A soldering robot's head runs along a beam between two columns. This part covers the front of the beam and keeps solder splashes and hands away from the guide and belt inside. The yearly need is 400.

Datum: middle of the beam, in the plane of the columns' front faces; x along the beam, z up.

- Columns: front faces from x ±325 to ±360, with M4 threads at x ±352, z ±16.
- Beam: its front, in the datum plane, is open from z −45 to 45 between the columns.
- The head's carriage reaches out above and below the cover on flat arms that occupy z 40 to 44 and −40 to −44 over the whole travel.
- The carriage's body runs 6 mm behind the datum plane, and the head's plate 16 mm in front of it.

Someone wiping the machine may press on the middle with 20 N. The cover must not touch the carriage then.

The section is the same from end to end, and 400 covers of 720 mm make 288 m a year, so I extrude it in 6063 and saw it to length. Only four 4.5 mm holes remain to be made, and the sawn edges, which are drawn sharp, to be broken by 0.3 mm.

The arms fix the height. At z ±39 the edges leave 1 mm of running gap below and above them. Where the carriage is not, a slot of 6 mm stays open between each edge and the beam's lip at z ±45. Splashes can get in there, and a fingertip can reach the arms' path, though not the guide or belt. So the machine is wiped, and its rail looked over, only with the drives off.

Stiffness fixes the thickness. The bar is solid, 5 mm thick in the middle, and its front curves back to 2.5 mm at both edges. Taken as simply supported over the 650 mm between the columns, with I about 700 mm⁴, it bends 20 × 650³/(48 × 69,000 × 700) = 2.4 mm under the wiping hand. The carriage is 6 mm away.

The flat rear face lies directly on the columns, so the cover needs no brackets.

The part in CadQuery (millimetres):

```python
"""X cover."""

import cadquery as cq

CLEAR = {3: 3.4, 4: 4.5, 5: 5.5, 6: 6.6, 8: 9}

COLUMN_OUT = 360
X_COVER_HALF, X_COVER_T = 39, 5

result = (
    cq.Workplane("YZ")
    .moveTo(0, 0)
    .lineTo(-X_COVER_T, 0)
    .lineTo(-X_COVER_T, 21)
    .tangentArcPoint((-2.5, X_COVER_HALF), relative=False)
    .lineTo(0, X_COVER_HALF)
    .close()
    .extrude(COLUMN_OUT, both=True)
    .mirror("XY", union=True)
    .faces("<Y")
    .workplane(origin=(0, 0, 0))
    .rarray(2 * 352, 2 * 16, 2, 2)
    .hole(CLEAR[4])
)
```
